Each end of a 230 V motor's stator gets one; 16,000 a year. It keeps wire off the iron and, at the rear, carries terminals and a circuit board. z = 0 is the stack's end, z outward; a tooth lies at 0°.

- Stack: twelve teeth 5 wide, slots out to 34.3 along the tooth; 2 mm holes on a 73 circle at 60, 180, 300°.
- Slot liners 0.25 thick lie 0.03 off the teeth and stand out to z = 3; their edges must be covered.
- Coils: radii 22 to 34, 5.56 wide inside, heads 4.5 high, needle wound.
- 24 pins, 0.8 mm, with a knurled foot that grips in its hole, at 35 along each tooth and 2.8 to either side.
- Board: underside at z = 13.5, 1.6 thick, 2.1 holes on a 71 circle at the peg angles.
- It passes a 77 bore.
- A fixed 2 mm dog at 0°, reaching in to radius 37.5, must be found from 3° off as the stator slides in, and led into the stack's notch, which is 2.6 wide with its floor 37.3 from the axis.
- Windings reach 135 °C.

Insulation, coil former and terminal carrier come in one moulding. PPS with 40 % glass stays stiff at 135 °C and survives soldering nearby.

The tooth covers stand between the liners up to z = 3. Above them a crown 5.56 wide laps both liner edges, and its 1.1 radii spare the wire. Hollows from below keep the walls at 1.3.

Inner and outer guards hold the coil and rise to 9.2, half a millimetre over its heads. The outer ones are 2.2 thick, which leaves room for the terminal holes: 0.79 wide, 3 deep, so the pins press in. Three posts carry the board at 13.5, with 1.7 pegs for its holes and for the stack's. The same part serves both ends, so one mould is enough.

The rim is 76.4 and passes the bore. It is gated on a flat 37.5 from the axis, where the vestige stays inside the circle. At 0° a funnel narrows from 6.5 to 2.2. Three degrees are 2 mm there, so the dog still enters.

The part in build123d (millimetres):

```python
"""End insulator."""

import math
from functools import cache
from build123d import *

LEAD_IN = 0.5
SLOTS = 12
TOOTH_W = 5
SLOT_BOTTOM = 34.3
STACKING_CIRCLE = 73
PEG_ANGLES = (60, 180, 300)
STATOR_NOTCH_FLOOR = 37.3
FUNNEL_MOUTH = 6.5
FUNNEL_THROAT = 2.2
PEG_D = 1.7
PEG_L = 2.5
POST_CIRCLE = 71
POST_D = 2.8
POST_H = 13.5
LINER_T = 0.25
LINER_PLAY = 0.03
LINER_OUT = 3
CAP_D, CAP_PLAY, CAP_WALL, CROWN_T, CROWN_R = 76.4, 0.15, 1.3, 1.2, 1.1
CAP_T = LINER_OUT + CROWN_T
GATE_FLAT = 37.5  # from the axis; the gate's vestige stays inside the rim, and so passes the housing's shoulder
GUARD_H, INNER_GUARD, OUTER_GUARD = 9.2, (1.4, 5.4), (2.2, 12)  # thickness and width
COIL_FROM = 22
COIL_TO = 34
COIL_W = TOOTH_W + 2 * (LINER_PLAY + LINER_T)
TERMINAL_D = 0.8
TERMINAL_DEPTH = 3
TERMINAL_FIT = 0.01
TERMINAL_R = 35
TERMINAL_SPAN = 5.6


def polar(radius, angle):
    return radius * math.cos(math.radians(angle)), radius * math.sin(math.radians(angle))


def lean(height, angle):
    """How far a face with that draft moves over the height."""
    return height * math.tan(math.radians(angle))


SLOT_ANGLE = 360 / SLOTS
PEGS = [polar(STACKING_CIRCLE / 2, angle) for angle in PEG_ANGLES]
POSTS = [polar(POST_CIRCLE / 2, angle) for angle in PEG_ANGLES]


def turned(point, angle):
    return tuple(Vector(*point).rotate(Axis.Z, angle))[:2]


COIL_PADS = [[turned((TERMINAL_R, side * TERMINAL_SPAN / 2), k * SLOT_ANGLE) for side in (1, -1)] for k in range(SLOTS)]


def section(*points):
    """A half section through the z axis; points are (radius, z), or (radius, z, corner radius)."""
    return outline(points, Plane.XZ)


def outline(points, plane=Plane.XY):
    """A closed outline; points are (x, y), or (x, y, corner radius)."""
    with BuildSketch(plane) as sketch:
        with BuildLine():
            Polyline(*[p[:2] for p in points], close=True)
        make_face()
        for p in points:
            if len(p) > 2:
                fillet(sketch.vertices().sort_by_distance((p[0], p[1], 0))[0], p[2])
    return sketch.sketch


def drafted(sketch, height, angle):
    """A sketch on a plane across z, raised by height and narrowing by that draft as it rises (widening, if the angle is negative)."""
    way, blocks = (0, 0, math.copysign(1, height)), []
    for face in sketch.faces():
        with BuildPart() as block:
            extrude(face, amount=abs(height), dir=way)
            draft([wall for wall in block.faces() if abs(wall.normal_at().Z) < 0.5], Plane(face.center(), z_dir=way), angle)
        blocks.append(block.part)
    return blocks


def both_sides(half):
    """The points of a right half, followed by their mirror images."""
    return [*half, *[(-p[0], *p[1:]) for p in reversed(half) if p[0]]]


def with_next_tooth(points):
    """Points beside the tooth on the x axis, followed by their mirror images beside the next tooth."""
    cos, sin = polar(1, SLOT_ANGLE)
    return [*points, *[(x * cos + y * sin, x * sin - y * cos, *r) for x, y, *r in reversed(points) if y < lean(x, SLOT_ANGLE / 2) - 0.01]]


@cache
def funnel():
    """The room of the notch in the insulator's rim, which finds the stator screw's dog from 3 degrees off and leads it into the stack's notch."""
    flank = [(FUNNEL_THROAT / 2, 0), (FUNNEL_THROAT / 2 + 0.02, 0.5), (FUNNEL_MOUTH / 2, LINER_OUT)]
    with BuildPart() as room:
        extrude(outline(both_sides(flank), Plane.YZ.offset(STATOR_NOTCH_FLOOR)), amount=3, dir=(1, 0, 0))
    return room.part


@cache
def make_end_insulator():
    """z = 0 lies on the stack. Each tooth's cover stands between two liners, and its round crown laps their edges, so that the wire touches neither edge nor iron.
    Guards keep the coil heads and hold the terminals; three posts carry the board."""
    inner, flank, bottom = COIL_FROM - INNER_GUARD[0], TOOTH_W / 2 - CAP_PLAY, SLOT_BOTTOM + CAP_PLAY
    with BuildPart() as cap:
        with BuildSketch():
            Circle(CAP_D / 2)
            with Locations((-GATE_FLAT, 0)):
                Rectangle(CAP_D, CAP_D, align=(Align.MAX, Align.CENTER), mode=Mode.SUBTRACT)
            RegularPolygon(inner, SLOTS, major_radius=False, rotation=SLOT_ANGLE / 2, mode=Mode.SUBTRACT)
            with PolarLocations(0, SLOTS):
                add(outline(with_next_tooth([(inner - 2, flank), (bottom, flank, 0.5), (bottom, lean(bottom, SLOT_ANGLE / 2))])), mode=Mode.SUBTRACT)
        extrude(amount=LINER_OUT)
        crown = outline(both_sides([(COIL_W / 2, LINER_OUT), (COIL_W / 2, CAP_T, CROWN_R)]), Plane.YZ.offset(COIL_FROM - 0.2))
        with PolarLocations(0, SLOTS):
            add(extrude(crown, amount=COIL_TO - COIL_FROM + 0.4, dir=(1, 0, 0), mode=Mode.PRIVATE))
        with BuildSketch(Plane.XY.offset(LINER_OUT)) as guards:
            with PolarLocations(COIL_FROM - INNER_GUARD[0] / 2, SLOTS):
                RectangleRounded(*INNER_GUARD, 0.4)
            with PolarLocations(COIL_TO + OUTER_GUARD[0] / 2, SLOTS):
                RectangleRounded(*OUTER_GUARD, 0.6)
        add(drafted(guards.sketch, GUARD_H - LINER_OUT, 0.6))
        with BuildSketch() as hollows:
            with PolarLocations((COIL_FROM + COIL_TO) / 2, SLOTS):
                SlotOverall(COIL_TO - COIL_FROM, 2 * (flank - CAP_WALL))
        add(drafted(hollows.sketch, CAP_T - CAP_WALL, 1), mode=Mode.SUBTRACT)
        with Locations(*[(x, y, LINER_OUT) for x, y in POSTS]):
            Cone(POST_D / 2, POST_D / 2 - lean(POST_H - LINER_OUT, 0.6), POST_H - LINER_OUT, align=(Align.CENTER, Align.CENTER, Align.MIN))
        peg = revolve(section((0, 0), (PEG_D / 2, 0), (PEG_D / 2, PEG_L - LEAD_IN), (PEG_D / 2 - 0.3, PEG_L), (0, PEG_L)), Axis.Z, mode=Mode.PRIVATE)
        with Locations(*[Pos(x, y, POST_H) for x, y in POSTS], *[Pos(x, y) * Rot(180, 0, 0) for x, y in PEGS]):
            add(peg)
        with Locations(*[(x, y, GUARD_H) for x, y in sum(COIL_PADS, [])]):
            Hole((TERMINAL_D - TERMINAL_FIT) / 2, TERMINAL_DEPTH)
        add(funnel(), mode=Mode.SUBTRACT)
    return cap.part


result = make_end_insulator()
```
